- Links the rod of a folding cylinder to the crank pin of a sheet folder's swinging beam.
- Datum: the crank pin's axis. The pin is 45 in diameter and runs in a bronze bush, 55 outside and 50 long, which this part holds.
- The rod comes in square to the pin. Its shoulder, 42 across, seats 80 from the axis. Beyond the shoulder is an M36 x 2 thread, 38 long.
- The eye works between two arms 58 apart. A spacer between them passes 46 in front of the pin's axis.
- Load: 85 kN of push while folding, 58 kN of pull on the return, with the beam swinging through 135°.
- The thread must not work loose, yet must come undone for new seals.
- Greased weekly through the crank pin, in a dusty workshop. 120 a year.

The eye must fit between the arms and still hold a large thread close to a large bore. I flame-cut it from 50 mm C45 plate, which leaves 4 mm to each arm and gives the bush its full length. Bore, seat and thread are machined afterwards.

The head has a radius of 40: 12.5 mm of steel round the bush, and 6 mm clear of the spacer. The return pulls on two such sections: 58,000 / (2 × 12.5 × 50) = 46 MPa.

The shank is 56 wide, so the M36 hole has 10 mm of steel on two sides and 7 on the others. The hole is 46 deep for a thread of 38, so the rod's shoulder seats before its end does, and takes the push. Between the hole and the bush 6.5 mm remains.

Straight flanks run from head to shank, without a notch.

An M6 set screw, 64 from the pin, presses on the rod's thread and locks it. Steel on steel, it would bruise the thread, which must come undone for new seals. So a brass pad, 4.5 across and 3 thick, goes in first, under a screw 6 long: together they fill 9 of the 10 mm wall. Both are fitted once the rod is tight on its shoulder, or the pad would drop into the M36 hole.

CAD program (CadQuery, mm):

```python
"""Rod eye."""

import math

import cadquery as cq

EYE_W = 50
ROD_SCREW = 6  # M6 x 6, on a loose brass pad 4.5 x 3 that spares the rod's thread
EYE_R = 40
EYE_BUSH = 55
ROD_THREAD = 36
ROD_EYE_L, ROD_EYE_SHANK, ROD_EYE_THREAD, ROD_EYE_SCREW_Z = 80, (56, 30), 46, -64

# The flanks run from the shank's shoulders tangent to the eye
shank_x = ROD_EYE_SHANK[0] / 2
shoulder_y = -ROD_EYE_L + ROD_EYE_SHANK[1]
angle = math.atan2(shoulder_y, shank_x) + math.acos(EYE_R / math.hypot(shank_x, shoulder_y))
tangent_x, tangent_y = EYE_R * math.cos(angle), EYE_R * math.sin(angle)

eye = (
    cq.Workplane("XY")
    .moveTo(-shank_x, -ROD_EYE_L)
    .lineTo(shank_x, -ROD_EYE_L)
    .lineTo(shank_x, shoulder_y)
    .lineTo(tangent_x, tangent_y)
    .threePointArc((0, EYE_R), (-tangent_x, tangent_y))
    .lineTo(-shank_x, shoulder_y)
    .close()
    .moveTo(0, 0)
    .circle(EYE_BUSH / 2)
    .extrude(EYE_W / 2, both=True)
)

thread = (
    cq.Workplane("XZ", origin=(0, -ROD_EYE_L, 0))
    .circle(ROD_THREAD / 2)
    .extrude(-ROD_EYE_THREAD)
)
screw = (
    cq.Workplane("YZ", origin=(0, ROD_EYE_SCREW_Z, 0))
    .circle(ROD_SCREW / 2)
    .extrude(-EYE_R)
)

result = eye.cut(thread).cut(screw)
```
